A gas cabinet's air is drawn off through a duct in the roof. Two instruments in this duct must prove that suction is present and that no ammonia is in the air.

Heights are from the roof's underside.

1. The top is welded to a port flange with a 100 bore, whose back lies at +43.6.
2. A 6 mm plate under the roof holds the duct, which is 104 outside.
3. Two bosses, 28 outside, are needed: one on the right for a suction switch with a case of 56 diameter, one at the rear for a detector with a 30 mm head.
4. A lagged duct crosses at -163; air must still get in freely.
5. Room air, perhaps with ammonia. 40 a year.

Both instruments must sit below the roof plate and above the open end. I put their axes at -56. The switch's case then reaches up to -28, which clears the plate at -6 by 22 mm.

The tube ends at -106, so it is 150 long. Below it, 57 mm remain to the lagged duct. The gap round the rim is π × 100 × 57 = 17,900 mm², over twice the bore's 7850, so it doesn't choke the flow.

The tube is 104 × 2 to suit plate and flange, in 316L, which ammonia doesn't attack. It is sawn to length, and two 28 mm holes are drilled through one wall each, a quarter turn apart at one height. Both bosses are welded into them.

The part in FreeCAD (millimetres):

```python
"""Vent stub. All the cabinet's air leaves through it, past the suction switch and the ammonia detector.

Its open lower end is at z = 0, 106.4 below the roof's underside; x points to the right and y to the rear.
"""

import FreeCAD as App
import Part
from FreeCAD import Vector

X = Vector(1, 0, 0)
Y = Vector(0, 1, 0)
Z = Vector(0, 0, 1)
DUCT_D = 104
DUCT_BORE = 100
BOSS_D = 28
VENT_STUB_L, VENT_PROBE_Z, VENT_PROBES = 150, 50, {"Pressure switch": X, "Ammonia detector": Y}  # the way of each boss


def ring(outer, bore, length):
    """A disc, ring or tube standing on z = 0."""
    piece = Part.makeCylinder(outer / 2, length)
    if bore:
        piece = piece.cut(Part.makeCylinder(bore / 2, length))
    return piece


piece = ring(DUCT_D, DUCT_BORE, VENT_STUB_L).rotated(Vector(0, 0, 0), Z, 180)
for way in VENT_PROBES.values():
    piece = piece.cut(Part.makeCylinder(BOSS_D / 2, DUCT_D, Z * VENT_PROBE_Z, way))

result = piece
Part.show(result)
```
